- Keeps a motor coil's enamelled wire off the steel on one flank of a stator tooth.
- Datum: motor axis, with y out along the tooth and x across it.
- Steel: flank at x = 1.9, from y = 14.4 to 23.2, with 0.3 mm corner radii. The tooth tip reaches x = 2.8; the yoke face at y = 23.2 runs on to the next tooth, whose boundary is at x = 6.2.
- Stack 28 mm long. Plastic caps at both ends carry the flank on flush, straight for 1.5 mm and then rounded.
- The coil needs 8.25 mm between the two ends of the flank.
- 200 V class inverter supply, up to 100 °C, potted in epoxy afterwards.
- 480,000 a year.

The coil leaves 8.8 - 8.25 = 0.55 mm for insulation, or 0.27 mm at each end of the flank. Film fits that, where a moulded wall would be hard to fill. PET of 0.25 mm insulates far beyond the supply voltage and stands 100 °C. It is cut on a steel-rule die and folded warm into a channel.

The long leg covers the yoke to x = 6.1, just short of the next tooth. The short leg reaches x = 3.5, past the steel tip at 2.8, so no wire sees a bare edge. The bends are 0.5 mm outside and clear the steel's 0.3 mm corners.

The liner is 31 mm long. It stands 1.5 mm out of the stack at each end and lies on the straight part of the caps, which closes the joint between film and cap.

The model, in build123d:

```python
"""Slot liner. A channel of film on the tooth's +x flank; z = 0 is the middle of the stack."""

from build123d import *

LAM_T, LAMS = 0.5, 56
STACK = LAM_T * LAMS
TOOTH_W = 3.8
TIP_BACK = 14.4
YOKE_FACE = 23.2
LINER_T, LINER_YOKE, LINER_TIP = 0.25, 6.1, 3.5
LINER_LAP = 1.5  # the liner stands out of the stack and lies on the insulator

x, t = TOOTH_W / 2, LINER_T
with BuildPart() as p:
    with BuildSketch():
        with BuildLine():
            FilletPolyline((LINER_YOKE, YOKE_FACE), (x, YOKE_FACE), (x, TIP_BACK), (LINER_TIP, TIP_BACK), radius=2 * t)
            FilletPolyline((LINER_YOKE, YOKE_FACE - t), (x + t, YOKE_FACE - t), (x + t, TIP_BACK + t), (LINER_TIP, TIP_BACK + t), radius=t)
            Line((LINER_YOKE, YOKE_FACE), (LINER_YOKE, YOKE_FACE - t))
            Line((LINER_TIP, TIP_BACK), (LINER_TIP, TIP_BACK + t))
        make_face()
    extrude(amount=STACK / 2 + LINER_LAP, both=True)

result = p.part
```
